This is the forward length of an underwater vehicle's port side: it guards the nose and ties the bow together, and 12 are needed a year. Measured forward from its aft end and up from its lower edge, it continues an aft length 450 mm high and 25 mm thick, whose material will follow this one's. It meets M8 threads in a bulkhead edge (642.5; 70, 160, 260, 360), a shelf (80 and 310; 328.5), a bumper (850 and 928; 210) and the foam nose (890; 75 and 345). A cross tunnel of 260 mm bore, up to 283 mm outside, ends 5 mm beyond its inner face at (195; 176), and an upright thruster tunnel, 280 mm across, opens 60 mm above the lower edge at 485, just inboard. The nose is round, 202 mm in radius about (863; 210). Expect sea water, knocks against docks, and a steadying line tied near the top edge.

Knocks and sea water call for something tough that cannot corrode, so I rout it from 25 mm polypropylene sheet, which also welds to the aft length. The bow end is a 225 mm radius, which stands at least 6 mm outside the nose all round, so the plate is hit first. The outer edges, except at the weld, are rounded to 6 mm.

The cross tunnel gets a 260 mm opening and, on the inner face, a recess 283.5 mm across and 5 mm deep that takes the pipe's end with its scatter. An arch 296 mm wide and 175 mm high in the lower edge lets the upright tunnel draw and blow sideways when the vehicle stands on a dock.

Ten 9 mm holes meet the threads. Their counterbores, 18 mm across and 11 mm deep, sink an M8 head with its washer and leave 14 mm of plastic under it. A 16 mm hole near the top edge takes the line.

CAD program (CadQuery, mm):

```python
"""Port bow side. y runs forward from the vehicle's stern and z up from its middle plane: the aft end lies at y = 2620, the lower edge at z = -210, and the outer face looks to -x."""

import cadquery as cq

LENGTH, HEIGHT, MIDDLE = 3700, 450, 210
PLATE = 25
TOP_Z = HEIGHT - MIDDLE
SIDE_CORNER, SIDE_EDGE = 20, 6
ARCH_Y, ARCH_Z, ARCH_R = 3095, -183, 148
SIDE_JOINT_Y = 2620  # two lengths, welded, since the router's table is 3000 long
LINE_HOLE, LINE_Y, LINE_Z = 16, 2836, 212  # for steadying lines
BOW_Y = 3262.5
TUNNEL_D, TUNNEL_WALL, TUNNEL_SPIGOT = 280, 10, 5
PIPE_PLUS = 3.5
TUNNEL_BORE = TUNNEL_D - 2 * TUNNEL_WALL
SWAY_Y = 2815
SWAY_Z = -34
BOW_SHELF_Z = SWAY_Z + TUNNEL_D / 2
CLEARANCE, COUNTERBORE, RECESS = 9, 18, 11

EDGE_Z = (-140, -50, 50, 150)
SIDE_SPOTS = [
    *[(BOW_Y, z) for z in EDGE_Z],
    *[(y, BOW_SHELF_Z + PLATE / 2) for y in (2700, 2930)],
    *[(y, 0) for y in (3470, 3548)],
]
QUARTER_SPOTS = [(3510, s * 135) for s in (-1, 1)]

bow, level = LENGTH - HEIGHT / 2, TOP_Z - HEIGHT / 2
inside = cq.Workplane("YZ", origin=(PLATE / 2, 0, 0))
outside = cq.Workplane("ZY", origin=(-PLATE / 2, 0, 0))  # points are (z, y)

plate = (
    inside.moveTo(SIDE_JOINT_Y, -MIDDLE)
    .lineTo(ARCH_Y - ARCH_R, -MIDDLE)
    .lineTo(ARCH_Y - ARCH_R, ARCH_Z)
    .threePointArc((ARCH_Y, ARCH_Z + ARCH_R), (ARCH_Y + ARCH_R, ARCH_Z))
    .lineTo(ARCH_Y + ARCH_R, -MIDDLE)
    .lineTo(bow, -MIDDLE)
    .threePointArc((LENGTH, level), (bow, TOP_Z))
    .lineTo(SIDE_JOINT_Y, TOP_Z)
    .close()
    .extrude(-PLATE)
)

# the arch's lower corners, then the rim, all but the welded end
plate = (
    plate.edges("|X")
    .edges(
        cq.selectors.BoxSelector(
            (-1, ARCH_Y - ARCH_R - 1, -MIDDLE - 1),
            (1, ARCH_Y + ARCH_R + 1, -MIDDLE + 1),
        )
    )
    .fillet(SIDE_CORNER)
)
plate = plate.faces("|X").edges("not <Y").fillet(SIDE_EDGE)

# thruster tunnel, rounded outside and with a seat for the pipe inside
plate = plate.copyWorkplane(outside).pushPoints([(SWAY_Z, SWAY_Y)]).hole(TUNNEL_BORE)
plate = (
    plate.faces("<X")
    .edges(cq.selectors.NearestToPointSelector((-PLATE / 2, SWAY_Y, SWAY_Z)))
    .fillet(SIDE_EDGE)
)
plate = (
    plate.copyWorkplane(inside)
    .pushPoints([(SWAY_Y, SWAY_Z)])
    .circle((TUNNEL_D + PIPE_PLUS) / 2)
    .cutBlind(-TUNNEL_SPIGOT)
)

plate = plate.copyWorkplane(outside).pushPoints([(LINE_Z, LINE_Y)]).hole(LINE_HOLE)

result = (
    plate.copyWorkplane(outside)
    .pushPoints([(z, y) for y, z in SIDE_SPOTS + QUARTER_SPOTS])
    .cboreHole(CLEARANCE, COUNTERBORE, RECESS)
)
```
